- Spacer on a 6 mm shaft that sets a gear's distance from its bearing. The same piece serves a pump shaft at up to 2,400 rpm and a drive shaft at 132 rpm.
- From the bearing's face: gear at 5.5.
- Bearing inner rings: 8.2 across on one shaft, 8.9 on the other. The shields beside them lie 0.3 deeper.
- A 2 mm cross pin sits in the gear's slot, 0.05 above the gear's face. It passes the pump's thrust, about 7.5 N, into the spacer.
- Turns with the shaft; greased and dry.
- 20,000 a year.

Length is what counts here: 5.5 mm, so that the gear sits where its mate expects it. The load is small, but the round pin meets the flat end face along a line. It crosses the wall on both sides, 2.4 mm in all, and at 7.5 N the strip it touches is only about 0.07 mm wide, with a peak of some 56 MPa. Acetal begins to yield under such a line at about 110 MPa, so it holds with a margin of about two. If it creeps, the pin beds in: 0.03 mm deep, the strip is 0.5 mm wide and the pressure down to some 6 MPa. Moulded acetal is therefore enough, and it cannot score the shaft.

The bore is 6.1 mm at the narrow end and 6.23 at the wide one, a free slip fit. Outside it measures 8.5 to 8.6 mm, which leaves a wall of 1.2 mm. On the smaller bearing that is slightly more than the inner ring, but the recessed shield keeps 0.3 mm clear of it.

Both faces lean the same way by 0.7 degrees, so wall thickness stays even and the piece leaves the mould in one direction. The parting line and gate lie at the wide end.

The part in OpenSCAD (millimetres):

```openscad
// Short bush.

$fn = 96;

DRAFT = 0.7;
SHAFT_D = 6;
SHORT_BUSH = 5.5;

length = SHORT_BUSH;

lean = length * tan(DRAFT);

rotate_extrude()
    polygon([
        [SHAFT_D / 2 + 0.05 + lean, 0],
        [4.25 + lean, 0],
        [4.25, length],
        [SHAFT_D / 2 + 0.05, length]
    ]);
```
